In a sealed plastic power supply, this piece carries a 150 x 60 mm converter module of about 0.7 kg, spreads part of its 10 W of heat and joins the earths. From its centre, four floor bosses for 3.5 mm screws stand at x ±104, y ±31; the module's feet take M4 screws from above at x ±85, y 0; and M4 ring terminals, also fitted from above, belong at (-100, 21), (100, -21) and (104.5, -10). The box is 80.8 mm wide inside at this height, cord fittings reach inward to x ±115, and the unit must survive a 1 m drop, with 3,000 wanted each year.

Heat and earth both ask for metal underneath the module, so this is a flat aluminium 5052-H32 sheet, 224 x 76 x 2 mm. That fills the space while leaving 3 mm to the cord fittings and 2.4 mm to each side wall.

The outline and the four 4.5 mm floor holes are laser cut. The holes for clinch parts are drilled: 5.4 mm for two M4 nuts and 4 mm for three earth studs. With pressed-in threads, everything is tightened from above and no one has to hold a nut under the plate.

Black anodising helps the plate radiate. It also insulates, so the clinch holes and their seats are masked to keep the earth path bare. The corners are rounded to 5 mm.

The drop is the open question for 2 mm sheet with the module's weight on it, and a first sample has to settle it.

The model, in CadQuery:

```python
"""Mounting plate."""

import cadquery as cq

BOSS_X = 104
BOSS_Y = 31
PLATE_L = 224
PLATE_W = 76
PLATE_T = 2
CLINCH_HOLE = 5.4
STUD_D = 4
BOND_X = 100
BOND_Y = -21
STUD_SPOTS = [*[(s * BOND_X, s * BOND_Y) for s in (-1, 1)], (104.5, -10)]  # x, y: each grip's bond, then the mains earth
CASE_L = 150
CAP_SCREW = 10
M4_CLEAR = 4.5
SIDES = (-1, 1)


def plate_holes():
    """x and y: for the floor screws."""
    return [(a * BOSS_X, b * BOSS_Y) for a in SIDES for b in SIDES]


def clinch_holes():
    """x and y: for the clinch nuts."""
    return [(s * (CASE_L / 2 + CAP_SCREW), 0) for s in SIDES]


plate = (
    cq.Workplane("XY")
    .rect(PLATE_L, PLATE_W)
    .extrude(PLATE_T)
    .edges("|Z")
    .fillet(5)
)
holes = (
    cq.Workplane("XY")
    .pushPoints(plate_holes())
    .circle(M4_CLEAR / 2)
    .pushPoints(clinch_holes())
    .circle(CLINCH_HOLE / 2)
    .pushPoints(STUD_SPOTS)
    .circle(STUD_D / 2)
    .extrude(PLATE_T)
)

result = plate.cut(holes)
```
